Behind a solar module, a small enclosure houses a bypass diode on two copper terminals, to be buried in poured silicone. From its centre, the 0.8 mm plates run 1.5 to 30 mm either way and 16 mm to each side, with 3.2 mm holes at 20 and 11 mm. The diode stands 4.4 mm above them and heats nearby plastic to an estimated 142 °C. Two 8 mm ribbons rise at the centre through a 10 x 12 mm opening in the backsheet, to which the enclosure is bonded with silicone at least 0.5 mm thick. The same floor serves sister boxes, where a welding anvil reaches the plates from below out to 30 mm. A lid's tabs have 6 x 3 mm windows, 24 mm either side of centre, with lower edges 8.5 mm below the rim. The frame leaves 26.8 mm behind the backsheet. Volume: 500,000 a year, outdoors.

Heat at the terminals rules out a plastic that softens near 145 °C, so I mould the box in flame-retardant PA6-GF30. It is 86 x 38 x 15 mm. The walls are 2 mm at the floor and thin to 1.5 mm at the rim, because both faces have 1 degree of draft.

A 62 x 14 mm window in the floor passes the ribbons and the anvil. The rim round it stands 1 mm down: it sets the thickness of the silicone bed and keeps it out of the window, with a land 10.8 mm wide all round.

Eight ribs hold the plates 1.5 mm off the floor, so that silicone runs beneath them. Four 3 mm posts pass through the plates' holes and are melted into 5 mm heads, which needs no screws. The diode ends 8.7 mm up, well below the rim.

Four lugs on the long sides catch the lid's windows. They slope on top and are flat below, so the lid snaps down and stays.

CAD program (build123d, mm):

```python
"""Middle box."""

from build123d import *

BOX_L, BOX_W, BOX_H, BOX_R, BOX_WALL, DRAFT = 86, 38, 15, 4, 2, 1
WINDOW = (62, 14, 2)
BED_T, DAM_W = 1, 1.2  # a rim round the window dams the silicone bed and sets its thickness
DAM = (WINDOW[0] + 2 * DAM_W, WINDOW[1] + 2 * DAM_W, WINDOW[2] + DAM_W)
TERMINAL_T = 0.8
REST, REST_XS, REST_Y = (1.2, 7, 1.5), (8, 27), 11.5  # ribs that hold the terminals off the floor
POST_X, POST_Y, POST_D, POST_HOLE, HEAD_D, HEAD_H = 20, 11, 3, 3.2, 5, 1.2
TAB_X = 24
BARB, CATCH_Z, CATCH, CATCH_PLAY = 0.7, 8.5, (6, 3), 0.2  # lugs outside the box catch in the lid's tabs
BASE = (Align.CENTER, Align.CENTER, Align.MIN)


def box_room(height):
    with BuildPart() as room:
        with BuildSketch(Plane.XY.offset(BOX_WALL)):
            RectangleRounded(BOX_L - 2 * BOX_WALL, BOX_W - 2 * BOX_WALL, BOX_R - BOX_WALL)
        extrude(amount=height - BOX_WALL, taper=-DRAFT)
        fillet(room.edges().group_by(Axis.Z)[0], 0.8)
        with BuildSketch():
            RectangleRounded(*WINDOW)
        extrude(amount=BOX_WALL)
    return room.part


staked = True

with BuildPart() as box:
    with BuildSketch():
        RectangleRounded(BOX_L, BOX_W, BOX_R)
    extrude(amount=BOX_H, taper=DRAFT)
    add(box_room(BOX_H), mode=Mode.SUBTRACT)
    with BuildSketch(Plane.YZ.offset(-TAB_X), Plane.YZ.offset(TAB_X)):  # lugs for the lid
        with Locations((BOX_W / 2, BOX_H - CATCH_Z + CATCH_PLAY)):
            Polygon((-0.5, 0), (BARB, 0), (BARB, 0.6), (-0.5, CATCH[1] - CATCH_PLAY), align=None)
        mirror(about=Plane.YZ)
    extrude(amount=CATCH[0] / 2 - 2 * CATCH_PLAY, both=True)
    with BuildSketch():
        RectangleRounded(*DAM)
        RectangleRounded(*WINDOW, mode=Mode.SUBTRACT)
    extrude(amount=-BED_T)
    with Locations([(side * x, 0, BOX_WALL) for x in REST_XS for side in (-1, 1)]), GridLocations(0, 2 * REST_Y, 1, 2):
        Box(*REST, align=BASE)
    with Locations((0, 0, BOX_WALL)), GridLocations(2 * POST_X, 2 * POST_Y, 2, 2):
        Cylinder(POST_D / 2, REST[2] + TERMINAL_T, align=BASE)
        with Locations((0, 0, REST[2] + TERMINAL_T)):
            if staked:
                Cylinder(HEAD_D / 2, HEAD_H, align=BASE)
                Cylinder(POST_HOLE / 2, 2 * TERMINAL_T)  # the melt fills the terminal's hole
            else:
                Cone(POST_D / 2, POST_D / 2 - 0.05, HEAD_H * (HEAD_D / POST_D) ** 2, align=BASE)

result = box.part
```
